This housing holds the upright first drive of a robot arm and carries the second joint on its side; heights are from the seam with the fixed foot, over which the housing turns with a gap of 1 mm, and whose dust seal needs a 139 bore. The drive's flange, 138 across, screws up against a face at 65 with twelve M6 on a 125 circle; its 98 body goes on upward, and its leads, 90 degrees from the side joint, need 4 mm more. Above, a ring 148 across, with a 139.4 lip 4 deep, sits on a plane that crosses the axis at 138 and rises 24 degrees toward the side joint, whose disc, 134 across and 13 long, lies level at height 96, ends 90 from the axis, and is held by twelve radial M5 and a 4 mm dowel under an 11 mm band on a 144 seat. That joint peaks at 400 N m; 60 a year.

Two crossing bores with a ring inside would waste most of a solid block. At 60 a year a pattern is affordable, so the housing is sand-cast in A356, milled from three sides and drilled in a jig.

- The barrel is 148 outside with a 4.5 wall. Above height 99 it is bored to 140 for the ring's lip.
- An inner ring, 13 thick from height 65, takes the M6 threads. A round notch lets the leads through.
- The branch widens from 140 to 146 and is cored to 128. Its top, at 169, stays under the sloping rim.
- The socket is 134 by 13, with 5 mm of metal under the band for the M5 heads. 400 N m at 67 mm over twelve screws is 500 N each.
- A slot open to the mouth takes the dowel.

The socket's rim is cast about twice as thick as the barrel, so it needs its own risers. The inner ring, 13 by 20.5, is heavier still and is fed only through the thin barrel, so it needs chills in the core, or its M6 threads may be cut in porous metal.

CAD program (CadQuery, mm):

```python
"""Base housing."""

import math
import cadquery as cq

SLANT = 24
RING_LIP = 4
LEAD_NOTCH = (20, 4)  # diameter and depth; the motor's leads lie in it while the carrier goes into the housing
BAND_W = 11.5
LEAD_ANGLE = 90

d, long, z_branch, z_cut = 148, 188, 96, 138
bore, socket, socket_l = 139, 134, 13
seam_screws, gear_screws = (12, 5), (12, 6, 125)  # count, thread (and circle)
z_gear, carrier, carrier_t, ring_t = 53.5, 98, 11.5, 13
bore_r = bore / 2
z_seat = z_gear + carrier_t
ring_seat = bore + 1
z_ring_seat = round(z_cut - bore_r * math.tan(math.radians(SLANT))) - 2 * RING_LIP
band_seat = socket + 2 * seam_screws[1]

KEY_SLOT = (4.04, 8.5)
root, end, reach, blend = 70, 73, 90, 4
CLEARANCE = 5.5
SUNK_HEAD = 2.24

# Profile planes: x is the radius, y runs along the axis
BARREL = cq.Plane((0, 0, 0), (-1, 0, 0), (0, 1, 0))
BRANCH = cq.Plane((0, 0, z_branch), (0, 0, 1), (0, 1, 0))


def polar(r, degrees):
    return r * math.cos(math.radians(degrees)), r * math.sin(math.radians(degrees))


def turned(profile, plane):
    """Revolves corners (radius, height) about the plane's y axis."""
    return cq.Workplane(plane).polyline(profile).close().revolve(360, (0, 0, 0), (0, 1, 0))


def oblong(x0, x1, y0, y1):
    return [(x0, y0), (x1, y0), (x1, y1), (x0, y1)]


# Barrel, branch and the blend between them
housing = (
    turned(oblong(0, d / 2, 1, long + 20), BARREL)
    .union(turned([(0, 0), (root, 0), (end, reach), (0, reach)], BRANCH))
    .edges("%BSPLINE")
    .fillet(blend)
)

# The inside of barrel and branch
housing = housing.cut(
    turned([(0, 1), (bore_r + 0.8, 1), (bore_r, 1.8), (bore_r, long + 20), (0, long + 20)], BARREL)
).cut(turned(oblong(0, socket / 2 - 3, 0, reach + 1), BRANCH))

# The ring inside a housing, to which carrier and reducer are screwed
z_top = z_seat + ring_t
housing = housing.union(
    turned(
        [(carrier / 2, z_seat), (bore_r, z_seat), (bore_r, z_top + 1.5), (bore_r - 1.5, z_top), (carrier / 2, z_top)],
        BARREL,
    )
)
housing = housing.cut(turned(oblong(0, ring_seat / 2, z_ring_seat, long + 20), BARREL))
lead_notch = (
    cq.Workplane("XY", origin=(0, 0, z_seat))
    .moveTo(*polar(carrier / 2 + LEAD_NOTCH[1] - LEAD_NOTCH[0] / 2, LEAD_ANGLE))
    .circle(LEAD_NOTCH[0] / 2)
    .extrude(ring_t)
)
housing = housing.cut(lead_notch)

# The slanted rim
rise = math.tan(math.radians(SLANT))
slanted = cq.Plane((0, 0, z_cut), (1, 0, rise), (-rise, 0, 1))
housing = housing.cut(cq.Workplane(slanted).rect(400, 400).extrude(200))

# Tapped holes for the reducer
gear_holes = (
    cq.Workplane("XY", origin=(0, 0, z_seat))
    .polarArray(gear_screws[2] / 2, LEAD_ANGLE + 180 / gear_screws[0], 360, gear_screws[0])
    .circle(gear_screws[1] / 2)
    .extrude(ring_t + 1)
)
housing = housing.cut(gear_holes)

# The socket for an output flange, the seat of the seam band, and the slot for the flange's dowel
housing = housing.cut(
    turned(
        [
            (0, reach - socket_l),
            (socket / 2, reach - socket_l),
            (socket / 2, reach - 0.5),
            (socket / 2 + 0.5, reach),
            (0, reach),
        ],
        BRANCH,
    )
).cut(turned(oblong(band_seat / 2, band_seat / 2 + 12, reach - BAND_W, reach), BRANCH))
socket_slot = (
    cq.Workplane("XY")
    .box(KEY_SLOT[1], KEY_SLOT[0], (band_seat - socket) / 2 + 2, centered=(False, True, False))
    .translate((reach - KEY_SLOT[1], 0, z_branch + socket / 2 - 1))
)
housing = housing.cut(socket_slot)

# The screw holes under the band, for ISO 10642 heads
head_r, hole_r = SUNK_HEAD * seam_screws[1] / 2, CLEARANCE / 2
seat_r = band_seat / 2
seam_hole = (
    cq.Workplane("XZ", origin=(reach - BAND_W / 2, 0, z_branch))
    .polyline(
        [
            (0, socket / 2 - 0.5),
            (hole_r, socket / 2 - 0.5),
            (hole_r, seat_r - (head_r - hole_r)),
            (head_r, seat_r),
            (0, seat_r),
        ]
    )
    .close()
    .revolve(360, (0, 0, 0), (0, 1, 0))
)
for k in range(seam_screws[0]):
    angle = 360 * (k + 0.5) / seam_screws[0]
    housing = housing.cut(seam_hole.rotate((0, 0, z_branch), (1, 0, z_branch), angle))

result = housing
```
